This part closes the 400 V terminal box of a hoist motor against dust and water jets (IP55), and comes off whenever an electrician connects the supply. The box's rim is a 108 x 105 mm rectangle with 4.5 mm corner radii, at least 3 mm wide along its sides, with an M4 thread 10 mm deep at each corner, on 99 x 96 mm; on it lies a 1 mm rubber gasket of the same outline, to be squeezed to 0.8 mm, and all terminals and leads stay below the rim. The motor works outdoors under a roof at -10 to 40 °C, and 2,000 are built a year, with tools written off over five years.

Five years bring 10,000 lids, enough to carry a die, so the lid is die cast in A380 and painted.

Its edge follows the box's outline, and its side walls are 3 mm wide at the foot, so they press on the gasket just where the box's rim supports it. The roof is crowned to a 570 mm radius, 8 mm high in the middle and 5.4 mm at two sides. It is hollowed to 3 mm, since a solid block of that height would cool slowly and turn porous in its middle. Nine low ribs run across the top.

Each corner is cut down to a flat 3 mm thick, because a screw head would sit askew on the curved roof. An M4 x 10 screw then has 10 - 3 - 0.8 = 6.2 mm left for the box's thread. The hollow keeps 14 mm away from each screw's centre, so metal remains round the recess.

The outside has 2° of draft and the hollow 3°, so that the casting leaves the die. The 4.5 mm screw holes are drilled.

The part in build123d (millimetres):

```python
"""Terminal lid."""

import math
from build123d import *

DRAFT = 1
BOX_SIZE = (108, 105)
BOX_CORNER = 4.5
BOX_WALL = 3
BOX_HOLE = 4.5
BOX_BOSS = 3.5
LID_EDGE = 3
LID_CROWN = 8
LID_RADIUS = 570
LID_RIB_PITCH = 9.5
LID_SCREWS = [(i * (BOX_SIZE[0] / 2 - BOX_CORNER), j * (BOX_SIZE[1] / 2 - BOX_CORNER)) for i in (1, -1) for j in (1, -1)]


def box_outline():
    with BuildSketch() as face:
        RectangleRounded(*BOX_SIZE, BOX_CORNER)
    return face.sketch


def box_mouth(corner=BOX_BOSS):
    """The inside of the terminal box, between its screw bosses."""
    with BuildSketch() as face:
        Rectangle(BOX_SIZE[0] - 2 * BOX_WALL, BOX_SIZE[1] - 2 * BOX_WALL)
        with Locations(*LID_SCREWS):
            Circle(corner, mode=Mode.SUBTRACT)
    return face.sketch


def lid_outside():
    width, length = BOX_SIZE
    with BuildPart() as lid:
        extrude(box_outline(), LID_CROWN + 1, taper=2 * DRAFT)
        with Locations((0, 0, LID_CROWN - LID_RADIUS)):
            Cylinder(LID_RADIUS, 2 * length, rotation=(90, 0, 0), mode=Mode.INTERSECT)
        with Locations(*[(k * LID_RIB_PITCH, 0, LID_CROWN - (k * LID_RIB_PITCH) ** 2 / 2 / LID_RADIUS - 1) for k in range(-4, 5)]):
            add(extrude(Face.make_rect(4.5, length - 30), 2.5, taper=15, mode=Mode.PRIVATE))
        with Locations(*[(math.copysign(width / 2, x), math.copysign(length / 2, y), LID_EDGE) for x, y in LID_SCREWS]):
            add(extrude(Face.make_rect(22, 22), LID_CROWN, taper=-3 * DRAFT, mode=Mode.PRIVATE), mode=Mode.SUBTRACT)
    return lid.part


def lid_hollow():
    with BuildPart() as hollow:
        extrude(box_mouth(14), LID_CROWN, taper=3 * DRAFT)
        with Locations((0, 0, LID_CROWN - LID_RADIUS)):
            Cylinder(LID_RADIUS - BOX_WALL, 2 * BOX_SIZE[1], rotation=(90, 0, 0), mode=Mode.INTERSECT)
    return hollow.part


with BuildPart() as lid:
    add(lid_outside())
    add(lid_hollow(), mode=Mode.SUBTRACT)
    with Locations(*LID_SCREWS):
        Hole(BOX_HOLE / 2)

result = lid.part
```
